A nut is needed to clamp two bearing inner rings and a 15 mm collar against the shoulder of a ball screw, and to stay put at 3,000 rpm with frequent reversals. It runs on an M12 x 1 thread that reaches 10 mm beyond the collar's face, turns inside a fixed 25 mm hole, and carries up to 1.5 kN of axial pull when the slide hits its end buffer. It must come off with ordinary tools for a bearing change, once the plate round it is removed, and must be locked without harm to the screw's thread, by a brass-tipped M3 x 4 set screw; 2,000 a year.

Hexagon bar of C45, 20 mm across flats, gives the spanner faces for free, so the nut is turned from it and blackened. Its corners measure 23.1 mm, which leaves almost 1 mm all round in the 25 mm hole.

It is 8 mm long, which fits the 10 mm of thread. At 1.5 kN the thread shear is about 1,500 / (π x 11 x 8 x 0.5) = 11 MPa, so strength does not set the length.

The seat is faced in the same chucking as the thread. A seat out of square would bend the screw as the nut is tightened. Both ends are chamfered down to a 19.5 mm face.

The set screw enters the middle of one flat. From flat to thread is 10 - 6 = 4 mm, so the M3 x 4 screw ends flush and nothing sticks out as it spins.

The model, in build123d:

```python
"""Locknut."""

import math
from build123d import *

JOURNAL_D = 12
LOCKNUT_AF, LOCKNUT_L, LOCKNUT_FACE_D = 20, 8, 19.5
RIGHT = (1, 0, 0)
DRIVE = (0, 1, 0)
FAR = (0, -1, 0)


def facing(at, out):
    """A place on a face whose normal is out."""
    return Location(Plane(origin=at, x_dir=DRIVE if out[0] else RIGHT, z_dir=out))


corner = LOCKNUT_AF / math.sqrt(3)
with BuildPart() as nut:
    with BuildSketch():
        RegularPolygon(corner, 6)
    extrude(amount=LOCKNUT_L)
    with BuildSketch(Plane.XZ):
        flat = LOCKNUT_FACE_D / 2
        Polygon((0, 0), (flat, 0), (flat + 2, 2), (flat + 2, LOCKNUT_L - 2), (flat, LOCKNUT_L), (0, LOCKNUT_L), align=None)
    revolve(axis=Axis.Z, mode=Mode.INTERSECT)
    Hole(JOURNAL_D / 2)  # M12 x 1
    with Locations(facing((0, -LOCKNUT_AF / 2, LOCKNUT_L / 2), FAR)):
        Hole(3 / 2, LOCKNUT_AF / 2)

result = nut.part
```
